Two mitre gears meet at right angles inside a robot's wrist. Each is cut on an 8 mm shaft that needs a bearing carrier, and one design must serve both places.

Distances are along the shaft from the point where the axes cross.

- Bearings: two 698 (8 x 19 x 6), at 17 to 23 and 45 to 51 mm. The gear, 25.9 mm across, lies inside 17 mm; its teeth load the shaft with about 100 N at peak.
- Both seat faces are at 47 mm, in 49 mm recesses, with four M3 threads on a 39 mm circle. A shim of 0.1 to 0.9 mm, nominally 0.5, goes under the part to set the mesh.
- Place one, the fork's cheek: 32 mm bore from 41 to 47 mm. The part also carries a 6806 bearing (30 mm bore) at 32 to 39 mm, which must not drift against the cheek.
- Place two, the wrist's nose: 30 mm bore out to 38.5 mm, then 32.5 mm.
- Gear, shaft and carrier must come out together to change the shim.
- 3,000 a year.

The gear cannot pass a 19 mm bearing, so it has to leave with its carrier. A 30 mm body clears the 25.9 mm gear through either bore. I turn it from C45 steel and drill it, giving a firm seat to the 6806.

Two outside diameters let one part fit both places. The 30 mm body carries the 6806 in the fork, and centres the part in the nose. At 39.5 mm it steps up to 32 mm, which centres it in the cheek. In the nose that step runs free in the 32.5 mm bore. Its shoulder stands 0.5 mm from the 6806 and stops it short of the cheek.

The 46 mm flange is 3.5 mm thick, so that with the nominal shim its face stands at 51 mm. Besides four 3.4 mm screw holes it has two M3 threads. Screws driven into these jack the whole set out. Each bearing seat is 6 mm deep with 0.02 mm of play, joined by a 16 mm bore.

The part in build123d (millimetres):

```python
"""Mitre cartridge."""

import math
from typing import NamedTuple
from build123d import *

FRONT = Vector(1, 0, 0)
LEFT = Vector(0, 1, 0)
UP = Vector(0, 0, 1)
ORIGIN = Vector(0, 0, 0)
CUT = Mode.SUBTRACT
PITCH = {3: 0.5, 4: 0.7, 5: 0.8, 6: 1, 8: 1.25, 10: 1.5, 12: 1.75, 16: 2}
CLEARANCE = {3: 3.4, 4: 4.5, 5: 5.5, 6: 6.6, 8: 9, 10: 11, 16: 18}
STOCK = 3
LEAD_IN = 0.5
RAMP, RAMP_ANGLE = 2.5, 20  # the lead-in of a bore that an O-ring enters
SLIDING, PILOT_PLAY = 0.02, 0.016  # an outer ring's play in its H7 seat, and an h6 pilot's


class Holes(NamedTuple):
    """Like holes, from points on a face that looks toward out. spot: diameter and height of a counterbore above them."""
    points: list
    out: Vector
    d: float
    depth: float
    kind: str = "drilled"  # or "tapped" (blind), "tapped through", "reamed", "passage" (it ends in the drill's point)
    spot: tuple = ()
    fine: float = 0  # the pitch of a fine thread

    @property
    def pitch(self):
        return self.fine or PITCH[self.d]


class Seat(NamedTuple):
    """A stepped bore from a point on a face: (diameter, depth) for each step. stock: the metal cleared above that face."""
    at: tuple
    out: Vector
    steps: list
    stock: float = STOCK + 1
    sealed: float = 0  # the diameter of the step that an O-ring enters


class Flat(NamedTuple):
    """A milled face or pocket floor: an outline on a plane, cleared to the height stock toward out."""
    on: Plane
    out: Vector
    circles: list
    stock: float = STOCK + 1


def facing(at, out, x_dir=None):
    """The plane through a point that looks toward out."""
    return Plane(at, x_dir=x_dir or (LEFT if abs(out.X) > 1e-6 else FRONT), z_dir=out)


def spread(plane, points):
    return [plane.from_local_coords(p[:2]) for p in points]


def polar(radius, degrees):
    return radius * math.cos(math.radians(degrees)), radius * math.sin(math.radians(degrees))


def bolt_circle(at, out, pitch_d, count, start=None):
    """Evenly spaced points, the first half a step round from the plane's x axis unless start is given."""
    start = 180 / count if start is None else start
    return spread(facing(at, out), [polar(pitch_d / 2, start + k * 360 / count) for k in range(count)])


SMALL_BEARING = (8, 19, 6)
BEND_BEARING = (30, 42, 7)
CHEEK_WEB = 47
CARTRIDGE_D, CARTRIDGE_FACE, CARTRIDGE_BOLTS = BEND_BEARING[0], 51, (39, 4)
CARTRIDGE_STEP_D, CARTRIDGE_STEP_AT = 32, 39.5
MITRE_BACK = 17
SHIM_T = 0.5  # under each mitre cartridge's flange, chosen from 0.1 to 0.9 in steps of 0.05 to set the mesh


def wrapped(circles):
    """The way of a band laid anticlockwise round circles (u, v, r): start, middle and end of the arc on each. A negative r is a hollow."""
    normals = [math.atan2(b[1] - a[1], b[0] - a[0]) - math.acos((a[2] - b[2]) / math.dist(a[:2], b[:2]))
               for a, b in zip(circles, circles[1:] + circles[:1])]
    arcs = []
    for k, (u, v, r) in enumerate(circles):
        sweep = (normals[k] - normals[k - 1]) % math.tau - (math.tau if r < 0 else 0)
        arcs.append([(u + r * math.cos(normals[k - 1] + f * sweep), v + r * math.sin(normals[k - 1] + f * sweep)) for f in (0, 0.5, 1)])
    return arcs


def outline(circles, on=Plane.XY):
    """A sketch of arcs joined by their tangents."""
    arcs = wrapped(circles)
    with BuildSketch(on) as sketch:
        with BuildLine():
            for arc, following in zip(arcs, arcs[1:] + arcs[:1]):
                ThreePointArc(*arc)
                Line(arc[2], following[0])
        make_face()
    return sketch.sketch


def polygon(points, on=Plane.XY):
    """A sketch through points (u, v), rounded where one has a radius as well."""
    with BuildSketch(on) as sketch:
        with BuildLine():
            Polyline(*(p[:2] for p in points), close=True)
        make_face()
        for u, v, r in (p for p in points if len(p) == 3):
            fillet(sketch.vertices().sort_by_distance((u, v, 0))[0], r)
    return sketch.sketch


def turn(profile, on=Plane.XY, mode=Mode.ADD):
    """Revolves a half section (radius, height) about the plane's normal."""
    revolve(polygon(profile, Plane(on.origin, x_dir=on.x_dir, z_dir=-on.y_dir)), Axis(on.origin, on.z_dir), mode=mode)


def pad(circles, on, out, height, taper=0, mode=Mode.ADD):
    """Extrudes an outline toward out; it narrows by the draft angle taper."""
    face = outline(circles, on).face()
    extrude(face if face.normal_at().dot(out) > 0 else -face, height, taper=taper, mode=mode)


def cut_profile(cut):
    """The half section of what a seat or a hole takes away."""
    if isinstance(cut, Seat):
        points, top = [(0, cut.stock)], cut.stock
        for d, depth in cut.steps:
            wide, deep = (RAMP * math.tan(math.radians(RAMP_ANGLE)), RAMP) if d == cut.sealed else (LEAD_IN, LEAD_IN)
            points += [(d / 2 + wide, top), (d / 2, top - deep)] if depth and depth + top > 2 * LEAD_IN else [(d / 2, top)]
            points.append((d / 2, top := -depth))
        return points + [(0, top)]
    points = [(0, cut.spot[1]), (cut.spot[0] / 2, cut.spot[1]), (cut.spot[0] / 2, 0)] if cut.spot else [(0, 0)]
    points += [(cut.d / 2, 0), (cut.d / 2, -cut.depth)]
    if cut.kind != "tapped":
        return points + [(0, -cut.depth - 0.3 * cut.d * (cut.kind == "passage"))]
    core, bottom = (cut.d - cut.pitch) / 2, -cut.depth - 3 * cut.pitch
    return points + [(core, -cut.depth), (core, bottom), (0, bottom - 0.36 * core)]


def cutter(cut):
    with BuildPart() as tool:
        turn(cut_profile(cut), Plane.XY.rotated((0, 0, 10)))
    return tool.part


def machine(*cuts):
    """Cuts faces, seats and holes from the piece in hand."""
    for cut in cuts:
        if isinstance(cut, Flat):
            pad(cut.circles, cut.on, cut.out, cut.stock, mode=CUT)
        else:
            tool = cutter(cut)
            add([facing(at, cut.out).location * tool for at in ([cut.at] if isinstance(cut, Seat) else cut.points)], mode=CUT, clean=False)


def through(points, d, top, depth=None, kind="drilled", spot=()):
    """Holes down from the level top, at points (x, y)."""
    return Holes([Vector(*tuple(p)[:2], top) for p in points], UP, d, depth or top, kind, spot)


def circle_of(pitch_d, count):
    return bolt_circle(ORIGIN, UP, pitch_d, count)


SEAT_R, CARTRIDGE_FLANGE_R = (SMALL_BEARING[1] + SLIDING) / 2, 23


def cartridge_section(inner_end, bearing, nose, underside):
    """A flanged bush with a bearing seat in each end; bearing: the one at its inner end."""
    inner, outer, seat, bore = inner_end + bearing[2], CARTRIDGE_FACE - SMALL_BEARING[2], (bearing[1] + SLIDING) / 2, bearing[1] / 2 - 1.5
    return [(seat + 0.3, inner_end), *nose, (nose[-1][0], underside), (CARTRIDGE_FLANGE_R, underside), (CARTRIDGE_FLANGE_R, CARTRIDGE_FACE),
            (SEAT_R + 0.3, CARTRIDGE_FACE), (SEAT_R, CARTRIDGE_FACE - 0.3), (SEAT_R, outer), (bore, outer), (bore, inner), (seat, inner), (seat, inner_end + 0.3)]


MITRE_FLANGE_T = CARTRIDGE_FACE - CHEEK_WEB - SHIM_T
MITRE_CARTRIDGE = cartridge_section(MITRE_BACK, SMALL_BEARING, [
    (CARTRIDGE_D / 2 - 1, MITRE_BACK), (CARTRIDGE_D / 2, MITRE_BACK + 2),
    *((d / 2, CARTRIDGE_STEP_AT) for d in (CARTRIDGE_D, CARTRIDGE_STEP_D - PILOT_PLAY))], CHEEK_WEB + SHIM_T)
MITRE_CARTRIDGE_HOLES = through(circle_of(*CARTRIDGE_BOLTS), CLEARANCE[3], CARTRIDGE_FACE, MITRE_FLANGE_T)
JACKING_TAPS = through(circle_of(CARTRIDGE_BOLTS[0], 2), 3, CARTRIDGE_FACE, MITRE_FLANGE_T, "tapped through")  # they lift it out whole, to change the shim
MITRE_CARTRIDGE_CUTS = [MITRE_CARTRIDGE_HOLES, JACKING_TAPS]

with BuildPart() as cartridge:
    turn(MITRE_CARTRIDGE)
    machine(*MITRE_CARTRIDGE_CUTS)

result = cartridge.part
```
